- A pair of these carries an electronics tray from the end flange of a dry underwater housing. With the tube off, the tray hangs free: about 0.6 kg, centred 90 mm from the flange. The pair also leads heat into the flange.
- Datum: housing axis and the flange's inner face; x sideways, y up, z along the tray.
- Flange: an M3 thread at x ±44, y 9, along the axis.
- Tray: 2 mm sheet, top face at y -12, starting 4 mm from the flange. M3 screws come up through it at x ±44, z 13 and 24.
- A tube of 101 mm bore slides over everything.
- A controller on the tray has its side at x ±39.5, from z 7 on.
- Dry air. 200 a year.

Room decides this one: between the controller at x 39.5 and the tube's 50.5 mm radius there is only a narrow strip. I make an L, 7 mm wide and centred on x 44. It leaves 1 mm to the controller. The upright stops at y 12.5, where its outer corner is 49.1 mm from the axis, so the tube passes with 1.4 mm to spare.

Both legs are 6 mm thick, milled from 6061 for stiffness and heat flow; in dry air it needs no coating. The foot is 28 mm long, with two M3 threads right through it. The upright has one 3.4 mm hole at y 9.

The hanging tray gives 0.6 x 9.81 x 90 / 2 = 265 N mm a bracket. On the 4 by 6 mm left beside a thread that is 11 MPa. The screw, 21 mm above the bracket's lower edge, holds it with 13 N. An R4 fillet fills the inner corner.

The model, in CadQuery:

```python
"""Tray bracket. Carries the tray from the end flange while the tube is off, and leads its heat there.
Here x points along the tray, away from the flange's inner face (the brief's z), and y up from the axis; z is sideways, 0 in the bracket's middle, 44 mm beside the axis."""

import cadquery as cq

CLEARANCE = {2: 2.4, 3: 3.4, 4: 4.5, 5: 5.5, 6: 6.6}
TRAY_Z = -14
TRAY_T = 2
TRAY_TOP = TRAY_Z + TRAY_T
BRACKET_W = 7
BRACKET_L = 28
BRACKET_T = 6
BRACKET_SCREW_Z = 9
BRACKET_TOP = 12.5
BRACKET_HOLES = (13, 24)

BRACKET_HOLE = (
    cq.Workplane("YZ", origin=(0, BRACKET_SCREW_Z, 0))
    .circle(CLEARANCE[3] / 2)
    .extrude(BRACKET_T)
)
BRACKET_TAPS = (
    cq.Workplane("XZ", origin=(0, TRAY_TOP, 0))
    .pushPoints([(x, 0) for x in BRACKET_HOLES])
    .circle(3 / 2)
    .extrude(-BRACKET_T)
)

instep = TRAY_TOP + BRACKET_T
bracket = (
    cq.Workplane("XY")
    .polyline([
        (0, TRAY_TOP),
        (BRACKET_L, TRAY_TOP),
        (BRACKET_L, instep),
        (BRACKET_T, instep),
        (BRACKET_T, BRACKET_TOP),
        (0, BRACKET_TOP),
    ])
    .close()
    .extrude(BRACKET_W / 2, both=True)
    .edges(cq.selectors.NearestToPointSelector((BRACKET_T, instep, 0)))
    .fillet(4)
    .edges(cq.selectors.NearestToPointSelector((BRACKET_L, instep, 0)))
    .fillet(1)
    .edges("|Z and (<Y or >Y)")
    .fillet(0.5)
    .cut(BRACKET_HOLE)
    .cut(BRACKET_TAPS)
)

result = bracket
```
